We need 320 a year of a side plate for the telescoping posts of a crane clamp. Two of them, 50.8 mm apart, close a box 120 mm deep against an outer strip 9.53 mm thick and an inner one of 12.7 mm. Heights count down from the arm's top. The upper edge is butt welded to the arm's 4.76 mm side plate, along a seam that falls from 272 mm at the outer face to 362 mm at the inner one. The lower edge is the stop for a slanted shoe, from 1,040 down to 1,063 mm. A leg 47.8 mm wide slides inside, up past the seam. The box bends with 31 kNm at the seam, and carries 86 kN of shear near the mouth.

The side plates are there for the shear. Two plates of 3.42 mm, 120 mm deep, carry 86 kN at about 105 MPa. The strips take most of the bending, but the plate's edges stretch and shorten with them, to about 460 MPa at the seam. That rules out S355, so the plate is 450 HB wear steel, like the strips that it is welded to.

It is a flat four-sided piece, laser-cut, with both ends slanted to meet the arm's plate and the shoe. Its inner face lies flush with the thicker arm plate, so that the leg passes the seam freely once the weld is ground; the step of 1.3 mm lies outside, where it is ground to a taper. The seam's slant makes the weld 150 mm long instead of 120. The long edges become the corners of the box, so they are broken before welding.

The model, in CadQuery:

```python
"""Post. One of a post's two side plates."""

import math
import cadquery as cq

T3 = 3.42
POST_D = 120
POST_T = T3
MITRE_Z, MITRE = -272, 37  # the seam between the side plates of knee and post, at the outer face
MOUTH_Z, MOUTH = -1040, 11  # the post's lower end, at the outer face


def tan(degrees):
    return math.tan(math.radians(degrees))


def mitre_z(depth):
    return MITRE_Z - depth * tan(MITRE)


def mouth_z(depth):
    return MOUTH_Z - depth * tan(MOUTH)


side = (
    cq.Workplane("XY")
    .polyline([(0, MITRE_Z), (0, MOUTH_Z), (POST_D, mouth_z(POST_D)), (POST_D, mitre_z(POST_D))])
    .close()
    .extrude(POST_T)
)

result = side
```
